- Product: a 304 g folding drone with four two-bladed rotors. This blade serves the two rotors that turn anticlockwise seen from above.
- Thrust: 0.37 N a blade at 10,000 rpm in hover; top speed 15,000 rpm.
- Pivot: 5.5 mm from the rotor's axis, on a screw with a shoulder 2.4 across and 2.6 long, between the motor's flat top and a 4.2 head. The blade swings freely, so that it folds back along the arm and flings itself open.
- Room: beside the rear rotor, the body's nearest point is 68 mm from the rotor's axis; the front rotor turns above the body.
- Plant: a plastics moulder, whose presses do not fill areas thinner than 0.8 mm, apart from a strip about 1 mm wide at an edge.
- It meets grass and fingers, and is a spare part.
- Quantity: 240,000 a year.

Hover efficiency wants a large disc, and the body allows 68 mm. The tip is at 5.5 + 55.6 = 61 mm, which leaves about 7 mm.

The blade is moulded in glass-filled nylon, stiff enough to hold its twist and tough enough for knocks. It weighs about 0.8 g with its centre 28 mm out, so at 15,000 rpm it pulls 0.0008 × 0.028 × 1571² = 55 N. The eye, 5.8 across and 2.4 high with a 2.55 hole, carries that on 7.8 mm²: 7 MPa. Its height leaves 0.2 mm under the screw's head, so the blade swings freely.

Pitch falls from 17° near the root to 9° near the tip, as the air meets the faster tip at a flatter angle. The chord is widest, nearly 14 mm, at 13 mm from the pivot and narrows outward.

The section is cambered with a round nose and is about 1.2 mm thick at mid-chord. Behind the nose it drops below 0.8 only in the last 1.2 mm, to an edge of 0.3. A longer taper would fly better but would not fill.

The clockwise rotors take this blade's mirror image, which fits the same screw. Without a mark nothing would tell the two apart, and a spare on the wrong rotor thrusts downward, so that the drone can tip over at take-off. So the blade has a letter A, 3 mm high and sunk 0.2 mm into the middle of its upper face, 13 mm from the pivot, where about 1 mm is left under it. The twin's designer is asked for a B of the same size in the same place, cut after the mirroring, since a mirrored A still reads as an A. The arms' designer is asked to sink the same letters, 3 mm high and 0.2 mm deep, into the tops of the arms, so that each rotor shows which blade it takes: A at front right and rear left, B on the other two.

The model, in build123d:

```python
"""Blade A. Turns anticlockwise; z = 0 is the top of the bell."""

import math
from build123d import *

DRAFT = 1.0
SIDES = (1, -1)
SHOULDER_D = 2.4
BLADE_EYE_D = 5.8
BLADE_EYE = 2.4
BLADE_TAIL = 0.3
BLADE_CAMBER = 0.05
BLADE_FORM = [(0, 0, 0), (0, 0.95, 0), (0.25, 1.4, 1.35), (0.65, 0.8, 1.35)]  # control points of a side: shares of the chord from the nose, of the thickness and of the camber
BLADE_HEEL = (0.6, 1.3)  # the last one: its distance from the trailing edge and its thickness, which keep the taper short enough to fill
BLADE_ROWS = [(1, 1.9, 1.2, -1.9, 1.2, 2.0), (4.5, 2.9, 1.9, -2.9, 0.8, 1.7), (8, 4.4, 3.5, -7, 0.3, 1.4), (13, 5.4, 4.3, -7.8, 0.2, 1.3), (20, 6, 4.2, -7, 0.3, 1.2),
              (28, 6, 3.8, -5.7, 0.8, 1.1), (37, 5.4, 3.4, -4.3, 1.3, 1.05), (46, 4.3, 3.1, -3.1, 1.7, 1.0), (52, 3.2, 2.9, -2.4, 2.0, 1.0), (54.5, 2.1, 2.7, -1.7, 2.1, 0.95),
              (55.6, 1, 2.6, -0.7, 2.3, 0.95)]  # station; y and z of the leading edge, of the trailing edge; thickness
LETTER_AT, LETTER_DEPTH = (11.5, -1.2, 2.6), 0.2  # the middle of the A's foot, at a height within the blade
LETTER = [(0, 1.3), (0, 0.75), (0.7, 0.51), (0.7, -0.51), (0, -0.75), (0, -1.3), (3, -0.28), (3, 0.28)]  # its top points to the blade's tip
LETTER_HOLE = [(1.2, 0.34), (1.2, -0.34), (2.2, 0)]


def post(at, start, end, d, draft=DRAFT):
    """A boss or core pin, d across at start and narrowing toward end."""
    plane, length = Plane((at[0], at[1], start), z_dir=(0, 0, end - start)), abs(end - start)
    return Solid.make_cone(d / 2, d / 2 - length * math.tan(math.radians(draft)), length, plane) if draft else Solid.make_cylinder(d / 2, length, plane)


def pin(at, start, end, d):
    return post(at, start, end, d, 0)


def cut(*tools):
    add(list(tools), mode=Mode.SUBTRACT)


def blade_side(row, way):
    """The back (way 1) or the face (-1) of a section, from the nose to the trailing edge."""
    station, lead, lead_z, trail, trail_z, thickness = row
    nose, chord = Vector(station, lead, lead_z), Vector(0, trail - lead, trail_z - lead_z)
    heel = min(BLADE_HEEL[0] / chord.length, 0.25)
    form = [*[(along, thick * thickness, arch) for along, thick, arch in BLADE_FORM], (1 - heel, BLADE_HEEL[1], 3 * heel), (1, BLADE_TAIL, 0)]
    return Edge.make_bezier(*[nose + chord * along + Vector(0, 0, way * thick / 2 + arch * BLADE_CAMBER * chord.length) for along, thick, arch in form])


def blade_section(row):
    """A cambered aerofoil with a round nose and a thin trailing edge."""
    back, face = (blade_side(row, way) for way in SIDES)
    return Wire([back, Edge.make_line(back @ 1, face @ 1), face])


def letter_column(points):
    """A column on corners measured from the letter's foot, from within the blade to above it."""
    x, y, z = LETTER_AT
    return Solid.extrude(Face(Wire.make_polygon([(x + u, y + v, z) for u, v in points])), (0, 0, 3))


with BuildPart() as blade:
    wing = Solid.make_loft([blade_section(row) for row in BLADE_ROWS])
    add([wing, pin((0, 0), 0, BLADE_EYE, BLADE_EYE_D)])
    cut(pin((0, 0), -1, 4, SHOULDER_D + 0.15))
    # the A tells this blade from its twin; its floor is the upper face, lowered, so that it is equally deep all over
    cut(letter_column(LETTER) - letter_column(LETTER_HOLE) - Pos(0, 0, -LETTER_DEPTH) * wing)

result = blade.part
```
